Objects slip on the hard palm of a prosthetic hand, so it wears a replaceable grip surface. With X running from the wrist to the fingertips and Y out of the palm, the hard form measures 51 mm wide by 50 mm deep at X 0.5 and 83 by 32 mm at X 68. Its two covers meet at Y −2, with a slot of 1.1 mm between them on the palm's flanks, except on the thumb's side from about X 15 to 40, where the palm's cover is cut away for the thumb. The back of the hand must stay uncovered, except near the wrist. Four M2 cap screws under the surface, at X/Z 71.5/21.3, 67/−19.8, 39/−35.3 and 6.3/−3.5, are turned with a 1.5 mm key at service. The thumb leaves the palm between about X 7 and 44 and swings by 80°; a soft gaiter, whose foot spans X 2 to 56, is bonded round that opening. It meets sweat, dirt and washing, and 1,000 are needed yearly.

Grip and stretch both point to silicone. It is pressed round a core in the shape of the palm, then peeled off, which allows a closed cuff that no rigid part could have.

The skin is 1.1 mm thick. It covers the palm, stops short of the knuckles and closes round the back of the wrist, so it can't roll forward off the hand. Along the flanks a lip 0.9 mm thick turns 1.5 mm inward and lies in the slot between the covers, which holds the edge without glue. On the thumb's side the lip has no cover over it from about X 15 to 40: the cuff holds the skin up to about X 25, but the other 15 mm of edge only rest on the back cover and are held by the rubber at either end.

Four grooves, two of them right across the palm, are 1.4 mm wide and 0.5 mm deep; 0.6 mm of rubber is left beneath them. Small holes over the four screws let the key through with the glove in place.

The thumb's window is cut square to the thumb at 55° of its swing, counted from the side of the hand. Rubber is left all round it as a bonding surface for the gaiter's foot.

The model, in CadQuery:

```python
"""Palm glove. Grooved half glove with a cuff round the wrist."""

import math
import cadquery as cq


def polar(radius, angle, about=(0, 0)):
    return (about[0] + radius * math.cos(math.radians(angle)), about[1] + radius * math.sin(math.radians(angle)))


DRAFT = 1.5
SLOPE = math.tan(math.radians(DRAFT))
SWING_Y = 11
SWING_Z = 19.5
PALM_ROWS = [
    (0.5, -25.5, 25.5, 24.5, -25.5, 2, 2), (4, -30.5, 29, 24.5, -25.2, 2.2, 2.2), (9, -35.5, 33.5, 24, -24.8, 2.6, 2.5),
    (15, -39, 37.5, 23.2, -24.2, 3.1, 2.9), (22, -40.5, 40, 22, -23.6, 3.7, 3.3), (31, -40.5, 41.5, 19.5, -23, 4.1, 3.8),
    (42, -40.3, 42.3, 15.5, -22.3, 4.4, 4.4), (56, -40.3, 42.3, 13, -21.2, 5, 5), (68, -40.6, 42.5, 12, -19.8, 5.6, 5),
    (78, -41.5, 43.5, 10.5, -17.8, 6, 5), (85, -41.3, 43.3, 8, -15.8, 6, 5.4), (93, -40.3, 42.5, 3.5, -13, 5, 6),
]
SEAM_Y, SEAM_GAP, COVER_T, GLOVE_T = -2, 0.2, 1.5, 1.1  # walls
GLOVE_EDGE = [(66.5, -48), (68.5, -35), (72.5, -10), (75, 12), (75.5, 27), (72.5, 34), (70.5, 40), (66, 48)]
CUFF_EDGE = [(28, -48), (24, -39), (16.5, -29), (13, 0), (16.5, 30), (24, 40), (28, 48)]  # round the back of the wrist
LIP_T = 1  # the glove's edge, trapped between shell and cover
GROOVES = [  # X, Z
    [(58, -41), (62.5, -12), (65, 9), (65, 25), (62.5, 36)],
    [(51, -41), (55.5, -12), (57.5, 9), (57.5, 25), (55.5, 36)],
    [(44, -41), (46.8, -20), (48, -9), (50, -4.5)],
    [(34.6, -41), (36.8, -22), (37.8, -11), (40, -6)],
]
GROOVE_W, GROOVE_DEPTH = 1.4, 0.5
THUMB_WINDOW, WINDOW_TILT = [(7, -3), (19, -17.5), (37, -16), (44.3, -6), (44.3, 2), (38, 6), (38, 14.5), (33, 17), (21, 16), (13, 9), (7, 3)], 35
PALM_SCREWS = [(71.5, 21.3, 7.2), (67, -19.8, 7.7), (39, -35.3, 8), (6.3, -3.5, 20)]  # X, Z, top of the post


def pairs(items):
    return list(zip(items, items[1:]))


def running(steps):
    """The running total of the steps, from 0."""
    totals = [0]
    for step in steps:
        totals.append(totals[-1] + step)
    return totals


def arch(half, high, full, count, lean=0):
    """Evenly spaced points over half an oval; full is 2 for an ellipse and 6 for nearly square."""
    turns = [k * math.pi / 400 for k in range(401)]
    rise = [math.sin(t) ** (2 / full) if 0 < k < 400 else 0 for k, t in enumerate(turns)]
    fine = [cq.Vector((half - lean * r) * math.copysign(abs(math.cos(t)) ** (2 / full), math.cos(t)), high * r, 0) for t, r in zip(turns, rise)]
    run = running((b - a).Length for a, b in pairs(fine))
    points = [fine[0]]
    for k in range(1, count):
        s = run[-1] * k / count
        i = sum(r <= s for r in run) - 1
        points.append(fine[i] + (fine[i + 1] - fine[i]) * ((s - run[i]) / (run[i + 1] - run[i])))
    return [*points, fine[-1]]


def even(rows, count, sizes=(1, 2, 3)):
    """Rows at even steps, on curves that pass through the given rows and never overshoot them."""
    steps = [math.hypot(b[0] - a[0], max(abs(b[i] - a[i]) for i in sizes)) for a, b in pairs(rows)]
    rates = [[(v - u) / h for u, v in zip(a, b)] for (a, b), h in zip(pairs(rows), steps)]
    slopes = [rates[0], *([2 * p * q / (p + q) if p * q > 0 else 0 for p, q in zip(a, b)] for a, b in pairs(rates)), rates[-1]]
    starts, out = running(steps), []
    for s in (starts[-1] * i / (count - 1) for i in range(count)):
        k = min(sum(start <= s for start in starts), len(steps)) - 1
        t, h = (s - starts[k]) / steps[k], steps[k]
        weights = ((1 + 2 * t) * (1 - t) ** 2, t * t * (3 - 2 * t), t * (1 - t) ** 2 * h, t * t * (t - 1) * h)
        out.append([sum(w * v for w, v in zip(weights, column)) for column in zip(rows[k], rows[k + 1], slopes[k], slopes[k + 1])])
    return out


def palm_form(side, inset=0, past=0):
    """The palm side (1), the back (-1) or both (0), inset from the covers' outside; a half reaches past the seam by past."""
    rows, sections = even(PALM_ROWS, 20, (1, 2, 3, 4)), []
    for k, (x, z0, z1, palm, back, palm_full, back_full) in enumerate(rows):
        before, after = rows[max(k - 1, 0)], rows[min(k + 1, len(rows) - 1)]
        steep = [math.hypot(1, (after[i] - before[i]) / (after[0] - before[0])) for i in (1, 2)]
        z0, z1 = z0 + inset * steep[0], z1 - inset * steep[1]
        x += 0.3 * bool(past) * ((k == len(rows) - 1) - (k == 0))
        edges = []
        for up in (side,) if side else (1, -1):
            seam = SEAM_Y + side * SEAM_GAP / 2
            high = abs((palm if up > 0 else back) - seam) - inset
            oval = arch((z1 - z0) / 2, high, palm_full if up > 0 else back_full, 20, high * SLOPE)
            points = [cq.Vector(x, seam + up * p.y, (z0 + z1) / 2 + p.x) for p in oval]
            ways = [cq.Vector(0, way * up, -SLOPE) * (points[1] - points[0]).Length for way in (1, -1)]
            edges.append(cq.Edge.makeSpline(points, tangents=ways, parameters=list(range(len(points))), scale=False))
        if side:
            skirt = [points[-1] - cq.Vector(0, side * past, past / 10), points[0] - cq.Vector(0, side * past, -past / 10)] if past else []
            edges += [cq.Edge.makeLine(a, b) for a, b in pairs([points[-1], *skirt, points[0]])]
        sections.append(cq.Wire.assembleEdges(edges))
    return cq.Workplane(obj=cq.Solid.makeLoft(sections))


def behind(edge, side, back=0, span=(-40, 40)):
    """All that lies on the wrist's side of an edge line (X, Z), over a span from the seam toward that side, with draft."""
    out = cq.Vector(*polar(1, side * (90 + DRAFT)), 0)
    start = cq.Vector(0, SEAM_Y, 0) + out * span[0]
    profile = (
        cq.Workplane("XZ", origin=start.toTuple())
        .spline([(x - back, z) for x, z in edge])
        .lineTo(-10, edge[-1][1])
        .lineTo(-10, edge[0][1])
        .close()
    )
    return cq.Workplane(obj=cq.Solid.extrudeLinear(profile.val(), [], out * (span[1] - span[0])))


def boss(x, z, y, d, length):
    """A drafted post with its free end of diameter d at height y; it runs by length along Y to its root."""
    root = d / 2 + abs(length) * math.tan(math.radians(1))
    return cq.Workplane(obj=cq.Solid.makeCone(d / 2, root, abs(length), cq.Vector(x, y, z), cq.Vector(0, length, 0)))


def thumb_window():
    window = cq.Sketch().polygon([*THUMB_WINDOW, THUMB_WINDOW[0]]).vertices().fillet(3)
    return (
        cq.Workplane("XZ")
        .placeSketch(window)
        .extrude(-30)
        .rotate((0, 0, 0), (1, 0, 0), WINDOW_TILT)
        .translate((0, SWING_Y, SWING_Z))
    )


def glove_grooves():
    grooves = cq.Workplane()
    for points in GROOVES:
        left = cq.Edge.makeSpline([cq.Vector(x - GROOVE_W / 2, 0, z) for x, z in points])
        right = cq.Edge.makeSpline([cq.Vector(x + GROOVE_W / 2, 0, z) for x, z in points])
        first = cq.Edge.makeLine(left.startPoint(), right.startPoint())
        last = cq.Edge.makeLine(left.endPoint(), right.endPoint())
        profile = cq.Wire.assembleEdges([left, last, right, first])
        grooves = grooves.union(cq.Workplane(obj=cq.Solid.extrudeLinear(profile, [], cq.Vector(0, 30, 0))))
    return grooves.cut(palm_form(1, GROOVE_DEPTH - GLOVE_T, 1))


def glove_room():
    return (
        palm_form(0, 0, 1)
        .cut(behind(GLOVE_EDGE, 1, 3, (SEAM_GAP / 2, LIP_T)))
        .union(palm_form(0, COVER_T, 1))
    )


glove = (
    palm_form(0, -GLOVE_T)
    .intersect(behind(GLOVE_EDGE, 1, span=(SEAM_GAP / 2, 40)).union(behind(CUFF_EDGE, -1, span=(-2, 40))))
    .cut(glove_grooves())
    .cut(glove_room())
    .cut(thumb_window())
)
for x, z, y in PALM_SCREWS:  # the key reaches the screws through these
    glove = glove.cut(boss(x, z, y - 4, 3.2, 16))

result = glove
```
